Please design the cylinder of a helium cryocooler's cold finger. A displacer with sliding rings strokes 25 mm in its 89 mm bore and is lowered in from the top.

Heights are from the vessel's port face. The top end enters a recess in the mounting flange, 93.1 mm across, from 0 to +3 mm. The bottom end enters a socket in a copper cup, 92.1 mm across, from -225 to -235 mm. Both joints are permanent and must be helium-tight. The displacer's seal ring works between -9 and -39 mm.

The cup runs at 20 K and the flange at room temperature. Any heat conducted between them comes off the 45 W that the customer buys. Inside is helium at up to 27 bar, outside is vacuum at 1e-5 mbar, and a 10 kg condenser hangs from the cup. We need 300 a year.

The wall has to hold 27 bar and still conduct little heat. I turn it from 304 tube, which conducts poorly and can be both welded and brazed.

At 92 mm outside the wall is 1.5 mm. Hoop stress is 2.7 × 45.25 / 1.5 = 81 MPa, against a yield of 205. The thin length of 183 mm leaks 426 mm² × 3,050 W/m / 183 mm = 7 W, and doubling the wall would double that.

The top 42 mm is a 96 mm collar, which gives the flange weld a thicker edge. The seal ring's whole travel lies inside it. A 3 mm neck centres the flange, and the weld goes on the vacuum side, so no crevice opens to the vacuum.

The bottom fits its socket with 0.05 mm each side for braze. The bore is honed after joining, because both joints can pull it out of round. A short taper at the top squeezes the rings in.

The part in build123d (millimetres):

```python
"""Cylinder."""

from math import radians, tan
from build123d import *

lead_l = 1.5
edge = 0.5
lead_h = lead_l * tan(radians(30))  # lead-in for the displacer's rings
station_h = 157
braze_l = 10
braze_z = station_h - braze_l
tube_d, collar_d, collar_l = 92, 96, 42
bore_d, stub_d, stub_l = 89, 93, 3
flange_z = 382
DOWN = (Align.CENTER, Align.CENTER, Align.MAX)
CUT = Mode.SUBTRACT


def step(d, z0, z1, mode=Mode.ADD):
    with Locations((0, 0, (z0 + z1) / 2)):
        Cylinder(d / 2, abs(z1 - z0), mode=mode)


def rim(d, z):
    return [e for e in edges().filter_by(GeomType.CIRCLE) if abs(e.radius - d / 2) < 1e-4 and abs(e.arc_center.Z - z) < 1e-4]


def drilled(d, depth):
    Cylinder(d / 2, depth, align=DOWN, mode=CUT)


def seal_bore(d, depth):
    drilled(d, depth)
    Cone(d / 2, d / 2 + lead_h, lead_l, align=DOWN, mode=CUT)


def top(z):
    return Locations((0, 0, z))


with BuildPart() as p:
    step(tube_d, braze_z - flange_z, 0)
    step(collar_d, -collar_l, 0)
    step(stub_d, 0, stub_l)
    chamfer(rim(tube_d, braze_z - flange_z) + rim(stub_d, stub_l), edge)
    with top(stub_l):
        seal_bore(bore_d, flange_z)

result = p.part
```
